Hold a standard-size servo that tilts a robot hand's wrist. Measure from the servo's output axis: z up, y across, x = 0 at the face that its ears rest on, with the case reaching back to x = -26.7.

1. The case is 20 wide and spans z = -30.3 to 10.1; the ears span -37.4 to 17.2. Four M3 ear screws lie at y = ±5, z = 14.65 and -34.85.
2. The servo goes in from the front, with a lead on the lower end of its case.
3. Above is a deck with its underside at z = 20 and two 3.4 mm holes at x = -4, y = ±10.
4. A crank puts up to 750 N, up or down, on the output, 17.1 mm in front of the ears' face.
5. Other servos and their racks leave room down to z = -41 and out to y = ±16.

Two hundred are needed a year.

The load stands well in front of the plate, so bending decides the thickness. About the plate's middle, 750 N x 21.1 mm = 15.8 N m, which the ear screws pass on as 320 N at each end, 49.5 mm apart. At the top of the servo's window the two side walls, 3.5 mm wide each, carry 320 N x 45 mm. With 8 mm of thickness that is about 195 MPa. At 6 mm it would be some 330, beyond the yield of 6061-T6.

The piece is a flat frame, 28 x 59 mm, milled from plate. Its window leaves 0.5 mm round the case, and a notch 6 mm wide at the lower end lets the lead through.

It hangs on two M3 threads in its upper edge. Prying over the back edge puts 750 x 25.1/4/2 = 2.4 kN on each screw, close to the 2.9 kN proof load of class 8.8. This is the joint to watch.

The part in build123d (millimetres):

```python
"""Servo bracket."""

from types import SimpleNamespace as Sizes
from build123d import *

CORNER = 2.1  # inside corner left by a 4 mm cutter
PITCH = {1.6: 0.35, 2: 0.4, 2.5: 0.45, 3: 0.5, 4: 0.7}  # ISO metric coarse
DECK_Z = 241
WRIST_SERVO = Sizes(z=221, w=20, up=10.1, down=30.3, below=26.7, top=10, collar=1.6, ear_t=2.5, ears=54.5, holes=(14.65, -34.85), across=5, spline=5.9, spline_h=3.8)  # standard servo case
BRACKET_T, BRACKET_W, BRACKET_DOWN, BRACKET_SCREW_Y = 8, 28, 39, 10
BRACKET_NOTCH = Sizes(w=6, deep=4)  # the servo's lead passes here as it goes in
UP = (Align.CENTER, Align.CENTER, Align.MIN)
X = Vector(1, 0, 0)
Z = Vector(0, 0, 1)


def side_view(x=0.0):
    """Sketch in (y, z), extrude toward +x."""
    return Plane.YZ.offset(x)


def span(u0, u1, v0, v1, r=0.0, mode=Mode.ADD):
    """A rectangle between limits, in the open sketch."""
    with Locations(((u0 + u1) / 2, (v0 + v1) / 2)):
        if r:
            RectangleRounded(abs(u1 - u0), abs(v1 - v0), r, mode=mode)
        else:
            Rectangle(abs(u1 - u0), abs(v1 - v0), mode=mode)


def hole(at, along, d, depth, mouth=0.0):
    """A flat-bottomed hole, with a 90 degree mouth of that diameter."""
    with Locations(Plane(origin=at, z_dir=along)):
        Cylinder(d / 2, depth, align=UP, mode=Mode.SUBTRACT)
        if mouth:
            Cone(mouth / 2, d / 2, (mouth - d) / 2, align=UP, mode=Mode.SUBTRACT)


def tapped(at, along, d, depth):
    """A blind thread; the core hole runs three pitches deeper."""
    hole(at, along, d, depth)
    hole(at, along, d - PITCH[d], depth + 3 * PITCH[d])


WRIST_SERVO_HOLES = [(s * WRIST_SERVO.across, z) for z in WRIST_SERVO.holes for s in (-1, 1)]

w, top = WRIST_SERVO, DECK_Z - WRIST_SERVO.z
with BuildPart() as bracket:
    with BuildSketch(side_view()):
        span(-BRACKET_W / 2, BRACKET_W / 2, -BRACKET_DOWN, top)
        span(-w.w / 2 - 0.5, w.w / 2 + 0.5, -w.down - 0.5, w.up + 0.5, CORNER, Mode.SUBTRACT)
        with Locations((0, -w.down)):
            RectangleRounded(BRACKET_NOTCH.w, 2 * BRACKET_NOTCH.deep, CORNER, mode=Mode.SUBTRACT)
    extrude(amount=-BRACKET_T)
    for y, z in WRIST_SERVO_HOLES:
        hole((0, y, z), -X, 3, BRACKET_T)
    for s in (-1, 1):
        tapped((-BRACKET_T / 2, s * BRACKET_SCREW_Y, top), -Z, 3, 6)

result = bracket.part
```
